The turning hood of a food cart has a contrasting side panel that fills a recess in its frame and carries the window surround; 1,500 a year, wiped daily, loaded only by hands. Taking the hood's axis and mid-length as datum, and looking square at the windows, the frame is a barrel of 163 mm radius over 220 mm, running into shoulders of 135 mm radius; its recess is 1.7 mm deep with a ledge about 8 mm wide, 443 mm long, and reaches from 83.6 mm below the axis to 122.6 mm above, narrowing beyond x ±137 at 14° below and 22° above, over knees of 241 and 131 mm radius, to corners of 61 and 86 mm radius. The surround, 318 x 100 mm with 36 mm corners and long sides bowed so that it narrows to 90 mm at its ends, lies on the panel's outside and has a locating lip of 306.4 x 88.4 mm that reaches 1.4 mm into the panel's opening.

A second colour on a curved hood means either masking or a separate piece. I take the separate piece, moulded in ABS and painted before it is bonded in.

The wall is 2.2 mm. On 0.1 mm of glue in a 1.7 mm recess it stands 0.6 mm proud, so small errors in the two curves don't show as a sunken edge. A 0.6 mm gap runs all round, and the outer edge is blended by the same amount.

The window opening is the surround's outline less 5.5 mm, or 307 x 89 mm. That leaves 0.3 mm round the lip and a 5.5 mm band to glue the surround on.

All edges run parallel to the direction of view, so the panel leaves a plain two-part mould without slides. The gate sits at the upper edge.

The model, in build123d:

```python
"""Hood panel."""

import math
from functools import cache
from build123d import *

HOOD_R, SHOULDER_R, BARREL_X = 163, 135, 110
PANEL_X, PANEL_KNEE = 221, 137
PANEL_TOP = (122, 22, 130, 85)  # height on the barrel, slope on the shoulder, radius at the knee, radius at the corner
PANEL_LOW = (83, 14, 240, 60)
PANEL_PROUD = 0.6
PANEL_EDGE_R = 0.6
PANEL_WALL = 2.2
SURROUND_X = 159
SURROUND_H = 50
SURROUND_BOW = 5
SURROUND_R = 36
SURROUND_LAP = 5.5
FAR = 400


def tan(angle):
    return math.tan(math.radians(angle))


def only(builder):
    """The one solid of a finished piece."""
    solids = builder.part.solids()
    assert len(solids) == 1 and solids[0].is_valid, f"{len(solids)} solids"
    return Part() + solids[0]


@cache
def barrel(inset):
    """The hood's body of revolution, inset from its outer face."""
    rise, tip = HOOD_R - SHOULDER_R, BARREL_X + SHOULDER_R - inset
    with BuildPart() as body:
        with BuildSketch(Plane(origin=(0, 0, 0), x_dir=(1, 0, 0), z_dir=(0, 1, 0))):
            with BuildLine():
                Polyline((-tip, rise), (-tip, 0), (tip, 0), (tip, rise))
                RadiusArc((tip, rise), (BARREL_X, HOOD_R - inset), inset - SHOULDER_R)
                Line((BARREL_X, HOOD_R - inset), (-BARREL_X, HOOD_R - inset))
                RadiusArc((-BARREL_X, HOOD_R - inset), (-tip, rise), inset - SHOULDER_R)
            make_face()
        revolve(axis=Axis.X)
    return body.part


def skin(outline, outer, inner):
    """What an outline, seen along Z, cuts from the hood's wall between two insets."""
    with BuildPart() as patch:
        extrude(outline, amount=FAR / 2, dir=(0, 0, 1))
        add(barrel(outer), mode=Mode.INTERSECT)
        add(barrel(inner), mode=Mode.SUBTRACT)
    return patch.part


def rim(shell, inset):
    """The edges at which a shell's face of that inset ends."""
    def on_face(edge):
        middle = edge @ 0.5
        return abs(SHOULDER_R - inset - math.hypot(max(abs(middle.X) - BARREL_X, 0), math.hypot(middle.Y, middle.Z) - HOOD_R + SHOULDER_R)) < 0.02

    edges = [edge for face in shell.faces() if all(map(on_face, face.edges())) for edge in face.edges()]
    return [edge for edge in edges if sum(map(edge.is_same, edges)) == 1]


def panel_outline(grow=0):
    points = []
    for way, (height, slope, knee_r, corner_r) in ((-1, PANEL_LOW), (1, PANEL_TOP)):
        knee, corner = (PANEL_KNEE, way * height, knee_r), (PANEL_X, way * (height - (PANEL_X - PANEL_KNEE) * tan(slope)), corner_r)
        points += [corner, knee][::way]
    points += [(-x, y, r) for x, y, r in points[::-1]]
    with BuildSketch() as outline:
        Polygon(*[p[:2] for p in points], align=None)
        for x, y, radius in points:
            fillet(outline.vertices().sort_by_distance((x, y, 0))[0], radius)
        if grow:
            offset(amount=grow)
    return outline.sketch


def bowed(x0, x1, half, bow, reach, radii, grow):
    """A window from x0 to x1 in a band that is 2 x half high and narrows by bow a side at x = reach."""
    arc = (reach**2 + bow**2) / (2 * bow)
    edge = lambda x: half - arc + math.sqrt((arc + grow) ** 2 - x * x)
    a, m, b = x0 - grow, (x0 + x1) / 2, x1 + grow
    with BuildSketch() as outline:
        with BuildLine():
            ThreePointArc((a, -edge(a)), (m, -edge(m)), (b, -edge(b)))
            Line((b, -edge(b)), (b, edge(b)))
            ThreePointArc((b, edge(b)), (m, edge(m)), (a, edge(a)))
            Line((a, edge(a)), (a, -edge(a)))
        make_face()
        fillet(outline.vertices().group_by(Axis.X)[0], radii[0] + grow)
        fillet(outline.vertices().group_by(Axis.X)[-1], radii[1] + grow)
    return outline.sketch


def surround_outline(grow=0):
    return bowed(-SURROUND_X, SURROUND_X, SURROUND_H, SURROUND_BOW, SURROUND_X, (SURROUND_R, SURROUND_R), grow)


with BuildPart() as panel:
    add(skin(panel_outline(), -PANEL_PROUD, PANEL_WALL - PANEL_PROUD))
    fillet(rim(panel, -PANEL_PROUD), PANEL_EDGE_R)
    extrude(surround_outline(-SURROUND_LAP), amount=FAR, dir=(0, 0, 1), mode=Mode.SUBTRACT)

result = only(panel)
```
